Two tail panels of a drone lean together like a roof, and we need the piece that joins them at the top. It should look and fly smoothly, without a sharp ridge.

The booms below are 960 mm apart, and the panels rise from their axes at 35°. Each panel's upper end is 456 mm up the slope and square to it. The panels have a 170 mm chord and a symmetrical section about 25 mm thick. Two tubes stick out 55 mm from each end: 8 mm across at 16 mm behind the leading edge, and 10 mm at 97 mm.

In flight each panel presses with about 15 N across its face at this joint. It is the highest part and sits far aft, so keep it light. It lives outdoors. 100 a year.

Light and hollow, with a curved wing section, at 100 a year: that is sintered PA12, painted.

I carry the panel's own section round a bend of 70 mm radius through 70°, with a straight arm of 81 mm on each side. The arm is longer than the tubes' 55 mm, so their bores stay straight and clear of the bend.

The wall is 1.2 mm, and the thin last part of the trailing edge stays solid. In each arm, a 3 mm end wall and a 6 mm rib hold the tubes at two places with 46 mm between them. They resist tipping by that distance and not by the grip of a thin skin. The tubes end flush with the rib's far side. Bores are 0.2 mm over size for glue.

A further 14 mm hole runs through both walls on each side, so that loose powder can leave the bend and the arms before assembly.

The model, in CadQuery:

```python
"""Tail apex. The origin is the centre of its bend, in line with the leading edge; x runs across the drone, y aft and z up."""

import math
import cadquery as cq

BOND = 0.2  # a tube's bore is this much wider than the tube, for glue
CREST, EDGE = 0.3, 0.6  # the thickest place as a share of the chord; half the trailing edge
BOOM_X = 480
TAIL_SLOPE, TAIL_CHORD, APEX_RADIUS = 35, 170, 70
TAIL_SLOPES, TAIL_STRAIGHT = (0.14, 0.14), 0.66
TAIL_PANEL, TAIL_ROOT = 371, 85
TAIL_SPARS, TAIL_SPIGOT = {"front": (16, 8), "rear": (97, 10)}, 55  # y, diameter
TAIL_CABLE_Y = 58


def sin(degrees):
    return math.sin(math.radians(degrees))


def cos(degrees):
    return math.cos(math.radians(degrees))


def tan(degrees):
    return math.tan(math.radians(degrees))


APEX_ARM = BOOM_X / cos(TAIL_SLOPE) - APEX_RADIUS * tan(TAIL_SLOPE) - TAIL_ROOT - TAIL_PANEL


def foil_height(y, chord, slope, straight):
    """One face of an aerofoil: an elliptic nose, a parabola from the crest, and a flat run to the edge."""
    s, crest = y / chord, slope * (1 - (straight + CREST) / 2)
    if s < CREST:
        share = crest * math.sqrt(max(1 - (1 - s / CREST) ** 2, 0))
    elif s < straight:
        share = crest - slope * (s - CREST) ** 2 / (2 * (straight - CREST))
    else:
        share = slope * (1 - s)
    return share * chord + EDGE * min(s / straight, 1)


def foil_edge(chord, slope, side, inset, cut, straight):
    """The points and end tangents of that face, inset, from the leading edge to cut ahead of the trailing edge."""
    end, points = chord - cut, [(inset, 0)]
    for k in range(1, 14):
        y = end * (k / 14) ** 2
        z = foil_height(y, chord, slope, straight)
        rise = (foil_height(y + 0.01, chord, slope, straight) - z) / 0.01
        points.append((y + inset * rise / math.hypot(1, rise), side * (z - inset / math.hypot(1, rise))))
    points.append((end, side * (foil_height(end, chord, slope, straight) - inset * math.hypot(1, slope))))
    return points, [(0, points[1][1]), (end / 7, -side * slope * end / 7)]


# where the bend ends on the right; the normal runs down the arm
arm_end = cq.Plane(
    origin=(APEX_RADIUS * sin(TAIL_SLOPE), 0, APEX_RADIUS * cos(TAIL_SLOPE)),
    xDir=(0, 1, 0),
    normal=(cos(TAIL_SLOPE), 0, -sin(TAIL_SLOPE)),
)


def tail_face(x, inset=0.0, cut=0.0):
    upper, upper_tangents = foil_edge(TAIL_CHORD, TAIL_SLOPES[0], 1, inset, cut, TAIL_STRAIGHT)
    lower, lower_tangents = foil_edge(TAIL_CHORD, TAIL_SLOPES[1], -1, inset, cut, TAIL_STRAIGHT)
    lower = lower[::-1]
    lower_tangents = [(-y, -z) for y, z in reversed(lower_tangents)]
    parameters = list(range(15))
    return (
        cq.Workplane(arm_end)
        .workplane(offset=x)
        .spline(upper, tangents=upper_tangents, parameters=parameters, scale=False)
        .lineTo(*lower[0])
        .spline(lower, tangents=lower_tangents, parameters=parameters, scale=False)
        .close()
    )


def tail_prism(x0, x1, inset=0.0, cut=0.0):
    return tail_face(x0, inset, cut).extrude(x1 - x0)


def tail_bend(inset=0.0, cut=0.0):
    return tail_face(0, inset, cut).revolve(2 * TAIL_SLOPE, (0, -APEX_RADIUS), (-1, -APEX_RADIUS))


rib = APEX_ARM - TAIL_SPIGOT
arm = (
    tail_prism(0, APEX_ARM)
    .cut(tail_prism(0, rib, 1.2, 22))
    .cut(tail_prism(rib + 6, APEX_ARM - 3, 1.2, 22))
)

# The bores for the two tubes, and the hole that lets the powder out.
for y, d in [(y, d + BOND) for y, d in TAIL_SPARS.values()] + [(TAIL_CABLE_Y, 14)]:
    arm = arm.cut(
        cq.Workplane(arm_end)
        .workplane(offset=rib - 1)
        .moveTo(y, 0)
        .circle(d / 2)
        .extrude(TAIL_SPIGOT + 1)
    )

apex = tail_bend().cut(tail_bend(1.2, 22)).union(arm).union(arm.mirror("YZ"))

result = apex
```
